A carer puts this on a full commode bucket before carrying it away, and it also stays on while the chair stands closed.

Heights are from the top of the bucket's rim:
- Bucket mouth: round, 133 mm inside radius, narrowing downward at 11 degrees. The rim's outer radius is 143 mm.
- The closed seat's underside is 8 mm up. An oval skirt round its opening, 206 × 246 mm outside, hangs to 2.3 mm below the rim top.
- Inside that skirt, an opening of 199 × 239 mm leaves room up to the lid, 38 mm above the rim.
- It must not slide off when the bucket tilts a little, and must lift with one gloved hand.
- Washed with disinfectant; 20,000 a year.

The seat's skirt reaches below the rim, so a flat cover would hold the seat up. I dish it: the middle drops 10 mm into the mouth, which leaves about 6 mm under the skirt. The dish also locates the cover. Its wall follows the bucket's taper with 0.5 mm of play, so it cannot slide sideways. A flange of 140 mm radius rests on the rim and stays inside its edge.

The grip is a knob in the centre, about 36 mm across and 28 mm high. Standing on the sunken floor, it ends 19.5 mm above the rim, well below the lid.

Polypropylene stands the washing. The wall is 1.5 mm throughout, since the cover carries only itself; the knob is hollow to keep that wall even, as a solid one would sink and cool slowly. It is injection moulded, with the sprue at the centre of the knob.

CAD program (FreeCAD, mm):

```python
"""Bucket cover. From the top of the bucket's rim: a flange, a dish that drops into the mouth, and a hollow knob."""

from math import radians, tan
import FreeCAD as App
import Part
from FreeCAD import Vector

BUCKET_R = 135
BUCKET_TAPER = 11
BUCKET_WALL = 2
COVER_R, COVER_T, COVER_DISH, COVER_PLAY, KNOB_R, KNOB_H = 140, 1.5, 10, 0.5, 18, 28  # dished to clear the seat's skirt
DRAFT = 1.5

slope, mouth = tan(radians(BUCKET_TAPER)), BUCKET_R - BUCKET_WALL - COVER_PLAY
under, over = (
    [
        Vector(mouth - t + t * slope, 0, t),
        Vector(mouth - t - (COVER_DISH - t) * slope, 0, t - COVER_DISH),
        Vector(KNOB_R - COVER_T + t, 0, t - COVER_DISH),
        Vector(KNOB_R - COVER_T + t - KNOB_H * tan(radians(DRAFT)), 0, KNOB_H + t - COVER_DISH),
        Vector(0, 0, KNOB_H + t - COVER_DISH),
    ]
    for t in (0, COVER_T)
)
half = Part.Face(
    Part.makePolygon([*under[::-1], Vector(COVER_R, 0, 0), Vector(COVER_R - 0.1, 0, COVER_T), *over, under[-1]])
)

result = half.revolve(Vector(0, 0, 0), Vector(0, 0, 1), 360)
for corner, radius in zip(under[:4] + over[:4], (0.5, 3, 3, 2, 2, 1.5, 1.5, 3.5)):
    rings = [e for e in result.Edges if e.isClosed() and e.Vertexes[0].Point.distanceToPoint(corner) < 1e-4]
    result = result.makeFillet(radius, rings)

Part.show(result)
```
